On a handling unit's sliding rail, a pin with two rollers must hang behind the tail and pass the driving force on. Datum: pin axis at y = 0, y toward the tail; depths run back from the rail's rear face.

- Rail: 9 mm wide, with 6 mm counterbores, 3.3 mm deep, at y = 9 and 29. M3 screws come through them and end 4.7 mm behind the rail's face.
- Pin: its collar bears at a depth of 10.5 mm. From there a 4 mm shank enters by 3 mm, followed by an M3 thread that ends 0.5 mm short of the rail.
- Forces square to the pin: up to 46 N at 3.5 mm and 46 N at 10 mm behind the collar's face, reversing.
- On the tip side, other parts begin 9 mm from the pin axis.
- The moving mass should stay low. 300 a year.

The forces reverse at every cycle, so friction under two M3 screws should not be all that locates the piece. Two pegs, 5.96 mm in diameter and 2 mm high, sit in the rail's own counterbores and take the side load. The rail needs no extra machining. The M3 threads run through the pegs, and the screws hold over 6.7 mm.

The body is a bar with round ends, 11 mm wide, 40 mm long and 10.5 mm thick. It ends 5.5 mm from the pin axis, 3.5 mm clear of its neighbours. The pin centres in a 4 mm seat, 4 mm deep, with 3.5 mm of wall around it; an M3 thread follows.

Aluminium 6061 keeps the moving mass down. The pegs and outline are milled first, then the pin's seat from the other side, and the piece is anodised.

CAD program (build123d, mm):

```python
"""Roller holder. Its two pegs sit in the rail's counterbores.

Origin on the axis about which the rail swivels, Y toward the tail, Z toward the rail.
The pin axis is at y = 25 here, and the rail's rear face at z = 39.5.
"""

from build123d import *

REACH = 90  # swivel axis to rail tip, fully out
ROLLER_R = 25  # swivel axis to cam roller, fully out
LEAD_IN = 0.3
SLIP = 0.04
RAIL_T = 5.5
RAIL_FACE = 45
RAIL_BACK = RAIL_FACE - RAIL_T
RAIL_PITCH = 20
RAIL_FIRST_HOLE = 4
RAIL_SINK_D = 6
TAIL_SCREW_Y = [RAIL_FIRST_HOLE - REACH + k * RAIL_PITCH for k in (6, 7)]
CAM_BEARING, LEVER_BEARING = (4, 8, 3, 5.6), (4, 10, 4, 6)  # MR84 and MR104
ROLLER_W = 2 * CAM_BEARING[2]
CAM_ROLLER_Z = 16
PIN_D = 4
PIN_PILOT = 3
COLLAR_L = 1.5
LEVER_ROLLER_Z = CAM_ROLLER_Z + ROLLER_W + COLLAR_L
HOLDER_W, HOLDER_Z, HOLDER_PEG_H = 11, LEVER_ROLLER_Z + LEVER_BEARING[2] + COLLAR_L, 2
PIN_SEAT = PIN_PILOT + 1
UP = (Align.CENTER, Align.CENTER, Align.MIN)


def turned(profile):
    """A solid of revolution about Z from (diameter, z) points."""
    with BuildPart(mode=Mode.PRIVATE) as part:
        with BuildSketch(Plane.XZ):
            Polygon(*[(d / 2, z) for d, z in profile], align=None)
        revolve(axis=Axis.Z)
    return part.part


def holes(points, along, *steps, mouth=0.0):
    """Cuts a stepped hole at each point: steps are (diameter, depth), and mouth is the lead-in chamfer."""
    profile, depth = [(0, 0)], 0
    for d, end in steps:
        profile += [(d + 2 * mouth, 0), (d, mouth)] if mouth and not depth else [(d, depth)]
        profile.append((d, end))
        depth = end
    tool = turned([*profile, (0, depth)])
    add([Plane(origin=point, z_dir=along).location * tool for point in points], mode=Mode.SUBTRACT)


with BuildPart() as holder:
    with BuildSketch(Plane.XY.offset(HOLDER_Z)):
        with Locations((0, (ROLLER_R + TAIL_SCREW_Y[1]) / 2)):
            SlotCenterToCenter(TAIL_SCREW_Y[1] - ROLLER_R, HOLDER_W, rotation=90)
    extrude(amount=RAIL_BACK - HOLDER_Z)
    with Locations(*[(0, y, RAIL_BACK) for y in TAIL_SCREW_Y]):
        Cylinder((RAIL_SINK_D - SLIP) / 2, HOLDER_PEG_H, align=UP)
    chamfer(holder.edges().group_by(Axis.Z)[-1], LEAD_IN)
    holes([(0, y, HOLDER_Z) for y in TAIL_SCREW_Y], (0, 0, 1), (3, RAIL_FACE - HOLDER_Z))
    holes([(0, ROLLER_R, HOLDER_Z)], (0, 0, 1), (PIN_D, PIN_SEAT), (3, RAIL_BACK - HOLDER_Z), mouth=LEAD_IN)

result = holder.part
```
